Two of these hold up an oven's vacuum chamber and stiffen it, so we need 1,200 a year. The chamber is a welded 304 tube, 203 mm square, with 9 mm corners and side seams 51.5 mm above its axis. Heights are from that axis. The supports slide over the tube and are stitch-welded to it.

The supports stand 88 mm apart along the tube. Air pressure loads each side of a support with 0.101 x 88 = 8.9 N/mm. Stay below 140 MPa at 250 °C.

They stand on the cabinet floor at -193.5. Its M4 screws come from below at x ±131, 16 mm behind the support's front face. Oven and load weigh 302 N at most, and closing the door pushes back with 40 N, shared by four legs.

Strip heaters, 60 mm high and centred at -42, must slide out rearward along both sides. They reach x ±108.5. Insulation rests on the support at 121.5 (top slab) and -147 (floor slab to x ±121.7, side slabs from there to ±152). Side slabs are grooved to x ±140.5. Little heat should reach the floor.

Hoop and legs are one piece of 4 mm stainless 304, laser cut and bent, so the chamber's weight crosses no extra joint.

**Hoop.** It is 243 mm square outside and 19.2 mm wide. Taken alone, its corners see 8.9 x 204² / 12 = 30,900 N·mm over 4 x 19.2² / 6 = 246 mm³, or 126 MPa. The thrust in each side, 8.9 x 204 / 2 = 908 N over 4 x 19.2 = 77 mm², adds 12 MPa. Together that is 138 MPa, only just under the limit. The chamber wall shares the load, but a pump-down must prove it. The opening leaves 0.8 mm round the tube, with nibs to file and notches over the seams.

**Heater windows.** They are 64 mm high and reach x ±110.5, so a heater slides through with 2 mm to spare. The hoop is widened outward there to make up for the cut.

**Legs.** Each is 18 mm wide and ends in a foot bent back 24 mm, with an M4 thread. The door's push gives at most 10 x 72 / 48 = 15 MPa. At 150 K difference a leg leaks only 0.016 x 72 x 150 / 72 = 2.4 W. Ledges at -147 carry floor and side insulation.

CAD program (CadQuery, mm):

```python
"""Support."""

import cadquery as cq

FOOT_H = 10
RECESS_H = 268
STRIP_H = 61
BASE_T = 1.5
DECK = FOOT_H + BASE_T
AXIS_Z = FOOT_H + STRIP_H + RECESS_H / 2
BORE = 197
WALL = 3
BEND_R = 9
OUTSIDE = BORE / 2 + WALL
SEAM = OUTSIDE - 50  # height of the tube's side seams
SUPPORT_T = 4
HOOP = 243
LEG_W = 18
LEG_SCREW = 16
LEDGE = 147
HOOP_GAP = 0.8
NIB_R = 3
NIB_PITCH = 168
LEG_X = (HOOP + 1 + LEG_W) / 2
SPREADER_T = 3
JACKET = OUTSIDE + SPREADER_T
HEATER_W = 60
HEATER_T = 4
HEATER_DROP = 42


def rounded_plate(width, height, radius, center=(0, 0)):
    return (
        cq.Workplane("XY")
        .center(*center)
        .rect(width, height)
        .extrude(-SUPPORT_T)
        .edges("|Z")
        .fillet(radius)
    )


opening = 2 * (OUTSIDE + HOOP_GAP)
slots = (
    cq.Workplane("XY")
    .pushPoints([(-OUTSIDE, SEAM), (OUTSIDE, SEAM)])
    .slot2D(14, 5, 90)  # clear of the seams
    .extrude(-SUPPORT_T)
)
nib_x, nib_y = OUTSIDE + NIB_R + 0.2, NIB_PITCH / 2
nibs = (
    cq.Workplane("XY")
    .rect(2 * nib_x, 2 * nib_y, forConstruction=True)
    .vertices()
    .circle(NIB_R)  # nibs centre it on the tube, and are filed to fit
    .extrude(-SUPPORT_T)
)
hoop = (
    rounded_plate(HOOP, HOOP, 6)
    .cut(rounded_plate(opening, opening, BEND_R))
    .cut(slots)
    .union(nibs)
    .union(nibs.rotate((0, 0, 0), (0, 0, 1), 90))
)

drop = AXIS_Z - DECK
edge, leg = HOOP / 2, LEG_X + LEG_W / 2
bracket = (
    cq.Workplane("XY")
    .polyline([(edge - 10, 15), (edge - 10, -edge), (leg, -edge), (leg, -OUTSIDE), (edge + 10, -5), (edge, 15)])
    .close()
    .extrude(-SUPPORT_T)
)
ledge = rounded_plate(48, 8, 2, (LEG_X - 4, -LEDGE - 4))  # ledge for the insulation

bend = 2 * SUPPORT_T
bent_leg = (
    cq.Workplane("YZ", origin=(LEG_X, 0, 0))
    .moveTo(-OUTSIDE, 0)
    .lineTo(-drop + bend, 0)
    .tangentArcPoint((-drop, -bend), relative=False)
    .lineTo(-drop, -LEG_SCREW - 8)
    .lineTo(-drop + SUPPORT_T, -LEG_SCREW - 8)
    .lineTo(-drop + SUPPORT_T, -bend)
    .tangentArcPoint((-drop + bend, -SUPPORT_T), relative=False)
    .lineTo(-OUTSIDE, -SUPPORT_T)
    .close()
    .extrude(LEG_W / 2, both=True)
)
screw_hole = (
    cq.Workplane("XZ", origin=(0, -drop, 0))
    .center(LEG_X, -LEG_SCREW)
    .circle(2)
    .extrude(-SUPPORT_T)
)
side = bracket.union(bent_leg).union(ledge).cut(screw_hole)

result = (
    hoop.union(side)
    .union(side.mirror("YZ"))
    .cut(rounded_plate(2 * (JACKET + HEATER_T + 2), HEATER_W + 4, 2, (0, -HEATER_DROP)))  # the heaters pass
)
```
